This part joins both legs of a 450 g toy robot to its pelvis; 100,000 are needed a year. From the hip axis at the robot's middle (x sideways, y back, z up), it holds a 6 mm steel shaft on that axis and a parallel 4 mm pin at y 12, both fixed, and the thighs rub on its ends, their faces at x ±18.2. It sits in openings of the pelvis' side walls (x 15.7 to 17.7), whose top edges fall from z 4.9 at the shaft to z 3 at y 15.5. The bottom edges mirror them only behind y 6.3: between y -6.3 and 6.3 the openings reach down to z -11.7 for the rocker, and in front they run on to y -10.4 for the motors' leads. The part is clamped round a 2.3 mm screw at z 7.5 between posts that end at y -10.5 and -8.7; the rear post, 7.2 mm thick at its end, runs back over the shaft and the pin. Below it a rocker, 3.9 mm thick with a 6.15 mm bore, turns about z with its middle at z -9, kept on by a flanged screw from below; a push on a foot puts 2.6 N m into the shaft.

The block must grip two steel rods and let thighs and rocker rub on it, so I mould it in acetal. The tool opens along z, and a slide on each side carries the pins for the bores. The sleeves are open at the top over the middle 12 mm, so each slide pin cores only about 12 mm. The opening also lets the pelvis' rear post pass, 0.8 mm above the shaft.

The bores are 0.09 mm under the rods' size, for a press fit. The two seats of the shaft lie about 24 mm apart, so 2.6 N m makes 110 N on each, or 1.5 MPa over 12 x 6 mm. A 2.4 mm web ties the sleeves together.

The ends stand at x ±18.1, which leaves each thigh 0.1 mm. Cheeks shaped to the pelvis' openings carry the legs' load into its walls: a push up along their whole top, a pull down only behind y 6.3. The front tab has a slot that is open at the top, so it needs no third slide. The rocker's post is 6 mm thick and has a shoulder 4.3 mm from its end, which leaves the rocker 0.4 mm of end play.

The model, in CadQuery:

```python
"""Hip block."""

import math
import cadquery as cq

DRAFT = 1.2  # degrees, on outside faces and windows
BOSS_DRAFT = 0.6  # degrees
SCREW_D = 2.3
PILOT_D = 1.8
PELVIS_SCREW, TAB_T = (0, -10.5, 149.5), 1.8
HIP_Z = 142
LINK_Y = 12
HIP_X, HIP_END_PLAY = 18.2, 0.1  # the thigh's inner face
HIP_SHAFT_D = 6
HIP_COLLAR_D = 9.6
HIP_PRESS = 0.09
HIP_CHEEK = [(-4.8, 4.5), (0, 4.8), (LINK_Y - 3, 4.25), (LINK_Y + 3.4, 2.9)]  # y, half height: the hip block in the pelvis' window
HIP_GAP, HIP_WEB = 6, 1.2  # the block's sleeves are open so far each side of the middle; half its web's thickness
LINK_PIN_D = 4
HIP_RIB = [(8, 4), (11, 7.6), (15.4, 7.6), (15.4, 4)]  # its end stands against the pelvis' side
ROCKER_DROP = 9
ROCKER_T = 3.9
ROCKER_POST_D = 6


def tan(degrees):
    return math.tan(math.radians(degrees))


def web_outline(z, inset):
    """The web's outline at one level, moved inward."""
    x, wide = 4 - inset, 16 - inset
    low, step, top = PELVIS_SCREW[1] + 0.1 + inset, -4.2 + inset, LINK_Y - inset
    r, hollow = 1 - inset, 1 + inset
    return (
        cq.Workplane("XY", origin=(0, 0, z))
        .moveTo(r - x, low)
        .lineTo(x - r, low)
        .tangentArcPoint((x, low + r), relative=False)
        .lineTo(x, step - hollow)
        .tangentArcPoint((x + hollow, step), relative=False)
        .lineTo(wide, step)
        .lineTo(wide, top)
        .lineTo(-wide, top)
        .lineTo(-wide, step)
        .lineTo(-x - hollow, step)
        .tangentArcPoint((-x, step - hollow), relative=False)
        .lineTo(-x, low + r)
        .tangentArcPoint((r - x, low), relative=False)
        .close()
        .val()
    )


def hip_bore(y, d):
    """The seats that the hip shaft or the links' pin is pressed into, each with its lead-in."""
    mouth, r = HIP_X - HIP_END_PLAY, (d - HIP_PRESS) / 2
    return (
        cq.Workplane("XY", origin=(0, y, 0))
        .polyline([
            (mouth + 0.3, 0),
            (mouth + 0.3, r + 0.6),
            (mouth - 0.3, r),
            (HIP_GAP - 0.2, r),
            (HIP_GAP - 0.2, 0),
        ])
        .close()
        .revolve(360, (0, 0, 0), (1, 0, 0))
        .mirror("YZ", union=True)
    )


def hip_trough(y, d):
    """The opening of a sleeve in the middle of the block."""
    r = d / 2 + 0.1
    half = [(r, -r), (r + 0.1, HIP_WEB), (r + 2, HIP_WEB), (r + 2, 6)]
    # the bottom's rounding takes 0.46 of the side's length
    corner = 0.46 * math.hypot(0.1, r + HIP_WEB) * tan(45 + math.degrees(math.atan2(0.1, r + HIP_WEB)) / 2)
    trough = (
        cq.Workplane("YZ", origin=(-2 * HIP_GAP, y, 0))
        .polyline(half + [(-u, v) for u, v in reversed(half)])
        .close()
        .extrude(4 * HIP_GAP)
        .edges("|X and <Z")
        .fillet(corner)
    )
    top = HIP_GAP + (7 + r + 0.1) * tan(DRAFT)
    ends = (
        cq.Workplane("XZ", origin=(0, 20, 0))
        .polyline([(-HIP_GAP, -r - 0.1), (HIP_GAP, -r - 0.1), (top, 7), (-top, 7)])
        .close()
        .extrude(40)
    )
    return trough.intersect(ends)


def make_hip_block():
    """Sleeves for the hip shaft and for the links' pin, and a cheek in each window of the pelvis."""
    tab_y, tab_z, post_z = PELVIS_SCREW[1], PELVIS_SCREW[2] - HIP_Z, -ROCKER_DROP - ROCKER_T / 2 - 0.2
    end = HIP_X - HIP_END_PLAY

    # web
    lean = HIP_WEB * tan(DRAFT)
    levels = [(-HIP_WEB, lean), (0, 0), (HIP_WEB, lean)]
    part = cq.Workplane(obj=cq.Solid.makeLoft([web_outline(z, inset) for z, inset in levels], True))

    # cheeks
    cheek = (
        cq.Workplane("YZ", origin=(14, 0, 0))
        .polyline(HIP_CHEEK + [(y, -z) for y, z in reversed(HIP_CHEEK)])
        .close()
        .extrude(5)
        .edges("|X and >Y")
        .fillet(2.5)
    )
    inner, outer, lean = 14.8, end - 0.3, 6 * tan(DRAFT)
    cheeks = (
        cq.Workplane("XZ", origin=(0, 20, 0))
        .polyline([
            (inner, 0),
            (inner + lean, -6),
            (outer - lean, -6),
            (outer, 0),
            (outer - lean, 6),
            (inner + lean, 6),
        ])
        .close()
        .extrude(29)
        .intersect(cheek)
        .mirror("YZ", union=True)
    )
    part = part.union(cheeks)

    # sleeves
    for y, d in ((0, HIP_COLLAR_D - 0.3), (LINK_Y, LINK_PIN_D + 2.4)):
        part = part.union(cq.Workplane("YZ", origin=(-end, y, 0)).circle(d / 2).extrude(2 * end))

    # ribs
    rib_draft = cq.Workplane("XY", origin=(0, 0, 3)).rect(30.8, 2).extrude(5, taper=BOSS_DRAFT)
    ribs = (
        cq.Workplane("XZ", origin=(0, 1.1, 0))
        .polyline(HIP_RIB)
        .close()
        .extrude(2.2)
        .edges("|Y and >X and >Z")
        .fillet(0.5)
        .intersect(rib_draft)
        .mirror("YZ", union=True)
    )
    part = part.union(ribs)

    # tab with its open screw slot
    tab = (
        cq.Workplane("XY", origin=(0, tab_y + (TAB_T + 0.1) / 2, 0))
        .rect(7.6, TAB_T + 0.1)
        .extrude(tab_z + 3, taper=BOSS_DRAFT)
    )
    screw_slot = (
        cq.Workplane("XZ", origin=(0, tab_y + TAB_T + 1, 0))
        .polyline([(-1.3, tab_z - 1.4), (1.3, tab_z - 1.4), (1.5, tab_z + 4), (-1.5, tab_z + 4)])
        .close()
        .extrude(TAB_T + 2)
        .edges("|Y and <Z")
        .fillet(1.2)
    )
    part = part.union(tab).cut(screw_slot)

    # rocker post
    post = (
        cq.Workplane("XZ", origin=(0, 0, post_z))
        .polyline([
            (0, 0),
            (ROCKER_POST_D / 2 - 0.3, 0),
            (ROCKER_POST_D / 2, 0.3),
            (ROCKER_POST_D / 2, ROCKER_T + 0.4),
            (4, ROCKER_T + 0.4),
            (4.2, -post_z - 1.5),
            (0, -post_z - 1.5),
        ])
        .close()
        .revolve(360, (0, 0, 0), (0, 1, 0))
    )
    part = part.union(post)

    for y, d in ((0, HIP_SHAFT_D), (LINK_Y, LINK_PIN_D)):
        part = part.cut(hip_trough(y, d), clean=False)

    pilot_r, depth = PILOT_D / 2 + 0.04, 6.6
    pilot = (
        cq.Workplane("XZ", origin=(0, 0, post_z))
        .polyline([
            (0, -0.5),
            ((SCREW_D + 0.7) / 2, -0.5),
            (pilot_r, 0.4),
            (pilot_r - depth * tan(BOSS_DRAFT), depth),
            (0, depth),
        ])
        .close()
        .revolve(360, (0, 0, 0), (0, 1, 0))
    )
    part = part.cut(pilot, clean=False)

    for y, d in ((0, HIP_SHAFT_D), (LINK_Y, LINK_PIN_D)):
        part = part.cut(hip_bore(y, d), clean=False)
    return part


result = make_hip_block()
```
